- Seals the joint between a motor's rear bracket and its encoder cover against oil mist and splashed coolant, at up to about 100 °C.
- Both faces are flat. The cover's outline, centred on the axis: a 127 mm circle joined with two bars 129 x 78.4 at right angles, and a strip 42 wide that rises to 68 on top. The bracket's draft leaves its outline 0.3 smaller all round, and its strip rises to 67.4.
- Inside, the cover's face begins at radius 60.3, behind a chamfer. Along the middle 48 of each flat side it begins 61.5 from the axis, and under the strip, over a width of 37, 63 from it.
- A lip 119.9 across passes through the joint and centres the cover.
- Four M4 screws cross it on radius 66, at 61, 151, 241 and 331°. Each carries a steel washer, 9 across and 0.8 thick, which stands between the two faces and sets their distance.
- The cover comes off for service. 6,000 a year.

The washers hold the faces 0.8 mm apart, whatever the screws' torque. A sheet 1 mm thick is then squeezed by a fifth, enough for soft rubber to seal without being crushed. Nitrile stands the oil, and a flat shape like this is cut from sheet on a steel-rule die.

The outside follows the cover, but its top strip stops at 67.4, flush with the bracket's. Elsewhere the rubber stands out 0.3 mm past the bracket. Squeezed, it bulges some tenths more all round, which does no harm. The inside is a plain 120 mm hole round the lip, which also places the gasket during assembly.

Four 9 mm holes take the washers. Between each of them and the inner edge 1.5 mm of rubber remains, of which the faces grip 1.2. That is the narrowest part of the seal and the place to look first if a joint weeps. Round the barrel the band is 3.5 mm wide, of which they grip 2.9. On the flat sides they grip 2.7.

CAD program (build123d, mm):

```python
"""Cover gasket."""

from math import cos, radians, sin
from build123d import *

GASKET_T, GASKET_FIT = 1, 0.8  # 50 Shore A, squeezed by a fifth
M4_WASHER = (4.3, 9, GASKET_FIT)
BOLT_R = 66
HALF = 64.5
RIB_PITCH, RIB_W, RIBS = 7.6, 2.4, 11
ARM = RIB_PITCH * (RIBS - 1) / 2 + RIB_W / 2
CASTING_R = 63.5
LIP_SEAT_D = 120
STRIP_W = 42
STRIP_TOP = 67.7
COVER_SCREW_ANGLE = 61


def polar(r, angle):
    return r * cos(radians(angle)), r * sin(radians(angle))


def around(r, angles, z=0):
    """Places on a circle, each with its x pointing outward."""
    return [Location((*polar(r, a), z), (0, 0, a)) for a in angles]


def quarters(first):
    return [first + 90 * k for k in range(4)]


def body_outline(z, top=HALF):
    """The castings' outline: a barrel with four arms, and above it a strip that ends at y = top."""
    with BuildSketch(Plane.XY.offset(z)) as sketch:
        Circle(CASTING_R)
        Rectangle(2 * HALF, 2 * ARM)
        Rectangle(2 * ARM, 2 * HALF)
        if top > HALF:
            Rectangle(STRIP_W, top, align=(Align.CENTER, Align.MIN))
        fillet(sketch.vertices(), 1.2)
    return sketch.sketch


COVER_SCREW_ANGLES = quarters(COVER_SCREW_ANGLE)

with BuildPart() as gasket:
    with BuildSketch():
        add(body_outline(0, STRIP_TOP - 0.3))
        Circle(LIP_SEAT_D / 2, mode=Mode.SUBTRACT)
        with Locations(around(BOLT_R, COVER_SCREW_ANGLES)):  # they hold the washers that limit its squeeze
            Circle(M4_WASHER[1] / 2, mode=Mode.SUBTRACT)
    extrude(amount=GASKET_T)

result = gasket.part
```
